Between a drone's motor and its two folding blades sits this hub. At full speed each blade pulls outward with 530 N; thrust is 35 N and torque 0.9 N m.

Take the motor's flat top as z = 0. A 6 mm shaft end stands 2.5 mm out of it, and there are two M3 threads, 4.4 mm deep, 7 mm either side of the axis. The screws are M3 x 8 with 5.5 mm heads.

The blades pivot 21 mm from the axis, on steel bushes 5 mm across and 6 mm long. Each blade's lug has a 7.5 mm radius. With its washers, 10 mm across, it fills the bush's length. An M3 screw through each bush clamps it between the hub and a flat top plate, which must also rest on the hub's middle. The blades swing 90° each way so that the arm can fold. Rain and dust are normal. Make 6,000 a year, all well balanced.

Two blade pulls of 530 N and a true seat on the motor call for solid metal. The hub is milled from flat 6061-T6 bar, turned over, faced and anodised. It is the same on both sides of the axis, for balance.

It has a foot, 14 mm wide and 4.5 mm thick with round ends, and a block in the middle. The bushes stand on the foot. The block is 10.5 mm high, foot plus bush, so the top plate lies flat on all three. It is 26.6 mm long, which leaves the lugs 0.2 mm to turn.

The blade pulls at about z = 7.4, over the foot's middle at 2.25. If the foot took it all at the pivot hole, where 11 x 4.5 mm remain, bending would give 74 MPa and tension 11 MPa. The top plate shares the pull.

A 6.1 mm bore centres the hub on the shaft. The motor's screws sink in 6 mm counterbores to z = 4. That puts 4 mm of thread in the motor and keeps the heads below the plate.

CAD program (build123d, mm):

```python
"""Propeller hub."""

from build123d import *

M3_CLEAR = 3.4
BEARING_BORE = 6
PIVOT_R = 21
HUB_WIDE = 14
HUB_FOOT = 4.5
HUB_TOP = 10.5
HUB_SCREW_R = 7
HUB_SEAT = 4
LUG_HALF = 7.5
LUG_PLAY = 0.2


def level(z):
    return Plane.XY.offset(z)


HUB_BLOCK = PIVOT_R - LUG_HALF - LUG_PLAY

with BuildPart() as hub:
    with BuildSketch():
        SlotCenterToCenter(2 * PIVOT_R, HUB_WIDE)
    extrude(amount=HUB_FOOT)
    with BuildSketch():
        Rectangle(2 * HUB_BLOCK, HUB_WIDE)
    extrude(amount=HUB_TOP)
    with Locations(level(HUB_TOP)):
        Hole(BEARING_BORE / 2 + 0.05)
        with GridLocations(2 * HUB_SCREW_R, 1, 2, 1):
            CounterBoreHole(M3_CLEAR / 2, 3, HUB_TOP - HUB_SEAT)
        with GridLocations(2 * PIVOT_R, 1, 2, 1):
            Hole(3 / 2)

result = hub.part
```
